This part closes the output end of a stepper motor, carries its front bearing and bolts it to a machine; we need 20,000 a year. Measured back from the mounting face, a 35 x 11 mm bearing on a 15 mm shaft starts at 4 mm, and the stator, 86 mm wide with a 49 H6 bore, at 17 mm; four M4 screws at (38.5, -24.5) mm from the axis and each quarter turn clamp the stator, their 7 mm washers seated at 4.5 mm, while the machine has a NEMA 34 face (86 mm square, 73.02 mm pilot, M6 screws on a 69.6 mm square, 10 mm heads put in from behind). Coil ends fill an eight-sided ring, 52 to 74 mm across, for 13.4 mm ahead of the stator, the bearing brings 268 N across and at most 110 N forward, and the rotor must stay centred in a 0.1 mm air gap.

The air gap decides how this part is made. It is die-cast in A380, which gives the hollow shape cheaply at 20,000 a year, and turned where it fits something. Bearing seat (35.01 mm), spigot (48.99 mm) and rim are cut in one chucking. The spigot enters the stator bore by 3 mm, and the pilot is then turned from it.

The flange is 10 mm thick. Behind it the corners are cut back to 29 mm from the middle with an R6 cove, so the M6 heads clear by 0.7 mm. Screw pockets 9 mm wide and open to the edge sink the M4 heads below the mounting face. An octagonal room, 14 mm deep and 76.8 mm across flats at the rim, clears the coil ends.

The seat's floor has a 29 mm relief, so only the bearing's outer ring touches. The shaft hole is 18.5 mm. Four lobes without screws are cored 4.5 mm wide to save metal. The pilot's top carries a shallow dish.

The part in CadQuery (millimetres):

```python
"""Front bell."""

from math import cos, radians, tan
import cadquery as cq

FRAME = 86
BELL_L = 17
STACK_FRONT = -BELL_L
STEP = 29  # from the middle to the corner recesses
LOBE_R = 4.5
COVE_R = 6
TIE_X, TIE_Y = FRAME / 2 - LOBE_R, STEP - LOBE_R  # a tie screw stands in the middle of a lobe
TIE_HOLE = 4.5
FLANGE_T = 10
FLANGE_R = 4
MOUNT_PITCH = 69.6
MOUNT_HOLE = 6.5
PILOT_D = 73.02
PILOT_H = 1.6
DISH_D = 55.6
DISH_FLOOR_D = 52.4
DISH_DEPTH = 1.4
SHAFT_HOLE = 18.5
POCKET_W = 9
POCKET_DEPTH = 4.5
STOCK = 0.5  # on faces that are turned
DRAFT = 1
CORE_DRAFT = 3
PIN_DRAFT = 1.5
CAST_R = 1
EDGE = 0.4  # lead-in chamfers
ROOM_AF = 76.8  # octagonal room for the coil ends
ROOM_DEPTH = 14
ROOM_R = 3
CORED_D, CORED_DEPTH = 4.5, 11  # lightens the lobes that take no screw
MOUNT_CORE = 5.8
TIE_CORE = 3.8
BORE = 49
POLES = 8
BEARING_D = 35
SEAT_D = BEARING_D + 0.01
SEAT_RELIEF_D, SEAT_RELIEF = 29, 0.8
FRONT_SEAT = -4  # the floor of the front seat
SPIGOT_D, SPIGOT_L = BORE - 0.01, 3  # centres a bell in the stator's bore, and the front bell in the lathe for its pilot
HALF_SLOT = 180 / POLES
TIES = [(TIE_X, -TIE_Y), (TIE_Y, TIE_X), (-TIE_X, TIE_Y), (-TIE_Y, -TIE_X)]
SPARE_LOBES = [(TIE_X, TIE_Y), (-TIE_Y, TIE_X), (-TIE_X, -TIE_Y), (TIE_Y, -TIE_X)]


def slope(angle):
    return tan(radians(angle))


def outline():
    """The stepped square that the stack and both bells share."""
    inner = cq.selectors.BoxSelector((-STEP - 1, -STEP - 1, -1), (STEP + 1, STEP + 1, 1))
    return (
        cq.Sketch()
        .rect(FRAME, 2 * STEP)
        .rect(2 * STEP, FRAME)
        .clean()
        .reset()
        .vertices(inner)
        .fillet(COVE_R)
        .reset()
        .vertices(">X or <X or >Y or <Y")
        .fillet(LOBE_R)
        .reset()
    )


def octagon(across_flats, corner):
    corner_radius = across_flats / 2 / cos(radians(HALF_SLOT))
    return cq.Sketch().regularPolygon(corner_radius, POLES, HALF_SLOT).vertices().fillet(corner).reset()


def section(points):
    """A half section through the axis, from (radius, z) corners."""
    return cq.Workplane("XZ").polyline(points).close()


def coil_room(floor):
    """The core that leaves room for the coil ends round a bearing boss. The rim lies at z = 0, the floor below."""
    tip, root = SPIGOT_L + STOCK, -ROOM_DEPTH
    boss_r, seat_r = SPIGOT_D / 2 + 0.35, SEAT_D / 2 - 0.3
    boss = section([(0, tip), (boss_r, tip), (boss_r + (tip - root) * slope(PIN_DRAFT), root), (0, root)]).revolve()
    core = (
        cq.Workplane(origin=(0, 0, tip))
        .placeSketch(octagon(ROOM_AF + 2 * tip * slope(CORE_DRAFT), ROOM_R))
        .extrude(root - tip, taper=CORE_DRAFT)
        .cut(boss)
        .faces("<Z")
        .edges()
        .fillet(CAST_R)
    )
    # bearing seat as cast, with a relief that clears the inner ring
    low, relief = floor + STOCK, floor - SEAT_RELIEF
    seat_low = seat_r - (tip - low) * slope(PIN_DRAFT)
    seat = (
        section([(0, relief), (SEAT_RELIEF_D / 2 - 0.5, relief), (SEAT_RELIEF_D / 2, low), (seat_low, low), (seat_r, tip), (0, tip)])
        .revolve()
        .edges("%CIRCLE")
        .filter(lambda e: e.Center().z < tip - 1 and abs(e.radius() - SEAT_RELIEF_D / 2) > 0.1)
        .fillet(0.6)
    )
    plate = cq.Workplane(origin=(0, 0, tip)).box(2 * FRAME, 2 * FRAME, STOCK, centered=(True, True, False))
    return core.union(seat).union(plate)


def core_pin(d, depth, blind=False):
    """A tapered die pin that points down from z = 0."""
    cone = cq.Solid.makeCone(d / 2, d / 2 - depth * slope(PIN_DRAFT), depth, cq.Vector(0, 0, 0), cq.Vector(0, 0, -1))
    pin = cq.Workplane(obj=cone)
    if blind:
        pin = pin.faces("<Z").edges().fillet(CAST_R)
    return pin


def register_cut(floor):
    """What the lathe takes off a bell in one chucking: rim (z = 0), spigot and bearing seat."""
    spigot, seat, top = SPIGOT_D / 2, SEAT_D / 2, SPIGOT_L
    return section([(0, floor), (seat, floor), (seat, top - EDGE), (seat + EDGE, top), (spigot - EDGE, top), (spigot, top - EDGE), (spigot, -STOCK),
                    (spigot + 2, -STOCK), (spigot + 2, 0), (FRAME, 0), (FRAME, top + 2), (0, top + 2)]).revolve()


def front_rim(tool):
    """Turns a tool to look from the front bell into the stack."""
    return tool.rotate((0, 0, 0), (1, 0, 0), 180).translate((0, 0, STACK_FRONT))


def front_casting():
    pilot_r = PILOT_D / 2 + STOCK
    # flange and neck, drafted both ways from the parting at the flange's back
    flange = cq.Sketch().rect(FRAME, FRAME).vertices().fillet(FLANGE_R).reset()
    neck = (
        cq.Workplane(origin=(0, 0, -FLANGE_T))
        .placeSketch(outline())
        .extrude(FLANGE_T - BELL_L - STOCK, taper=DRAFT)
    )
    spigot = cq.Workplane(origin=(0, 0, STACK_FRONT)).circle(SPIGOT_D / 2 + 2).extrude(-SPIGOT_L - STOCK)
    bell = (
        cq.Workplane(origin=(0, 0, -FLANGE_T))
        .placeSketch(flange)
        .extrude(FLANGE_T + STOCK, taper=DRAFT)
        .union(neck)
        .union(spigot)
    )
    # pilot and its dish
    pilot = section([(0, 0), (pilot_r, 0), (pilot_r - 0.15, PILOT_H), (0, PILOT_H)]).revolve()
    dish = section([(0, PILOT_H - DISH_DEPTH), (DISH_FLOOR_D / 2, PILOT_H - DISH_DEPTH), (DISH_D / 2, PILOT_H), (0, PILOT_H)]).revolve()
    bell = (
        bell.union(pilot)
        .cut(dish)
        .edges("%CIRCLE")
        .filter(lambda e: DISH_FLOOR_D / 2 - 0.1 < e.radius() < DISH_D / 2 + 0.1 and e.Center().z > 0)
        .fillet(CAST_R)
    )
    # screw pockets, open to the edge
    mouth = POCKET_W + 2 * (POCKET_DEPTH + STOCK) * slope(CORE_DRAFT)
    pocket = (
        cq.Workplane(origin=(0, 0, STOCK))
        .center(TIE_X + POCKET_W / 2, -TIE_Y)
        .slot2D(POCKET_W + mouth, mouth)
        .extrude(-POCKET_DEPTH - STOCK, taper=CORE_DRAFT)
    )
    for k in range(4):
        bell = bell.cut(pocket.rotate((0, 0, 0), (0, 0, 1), 90 * k))
    bell = (
        bell.edges("%LINE")
        .filter(lambda e: 1 - POCKET_DEPTH <= e.Center().z <= -1)
        .filter(lambda e: max(abs(e.Center().x), abs(e.Center().y)) > FRAME / 2 - 0.5)
        .fillet(CAST_R)
    )
    bell = bell.cut(front_rim(coil_room(STACK_FRONT - FRONT_SEAT)))
    # cored holes
    bell = bell.cut(core_pin(SHAFT_HOLE - 0.6, PILOT_H - FRONT_SEAT).translate((0, 0, PILOT_H)))
    mount_pin = core_pin(MOUNT_CORE, FLANGE_T + STOCK)
    for x in (-MOUNT_PITCH / 2, MOUNT_PITCH / 2):
        for y in (-MOUNT_PITCH / 2, MOUNT_PITCH / 2):
            bell = bell.cut(mount_pin.translate((x, y, STOCK)))
    tie_pin = core_pin(TIE_CORE, BELL_L + STOCK - POCKET_DEPTH).rotate((0, 0, 0), (1, 0, 0), 180)
    for x, y in TIES:
        bell = bell.cut(tie_pin.translate((x, y, STACK_FRONT - STOCK)))
    lobe_pin = core_pin(CORED_D, CORED_DEPTH, blind=True).rotate((0, 0, 0), (1, 0, 0), 180)
    for x, y in SPARE_LOBES:
        bell = bell.cut(lobe_pin.translate((x, y, STACK_FRONT - STOCK)))
    return bell


pilot = PILOT_D / 2
bell = front_casting().cut(front_rim(register_cut(STACK_FRONT - FRONT_SEAT)))
# turned flange face and pilot; the pilot's top and the dish stay as cast
bell = bell.cut(
    section([(pilot, 0), (FRAME, 0), (FRAME, PILOT_H + EDGE), (pilot - 2 * EDGE, PILOT_H + EDGE), (pilot, PILOT_H - EDGE)]).revolve()
)
bell = (
    bell.copyWorkplane(cq.Workplane("XY", origin=(0, 0, PILOT_H)))
    .pushPoints([(0, 0)])
    .hole(SHAFT_HOLE)
    .rarray(MOUNT_PITCH, MOUNT_PITCH, 2, 2)
    .hole(MOUNT_HOLE)
    .pushPoints(TIES)
    .hole(TIE_HOLE)
)

result = bell
```
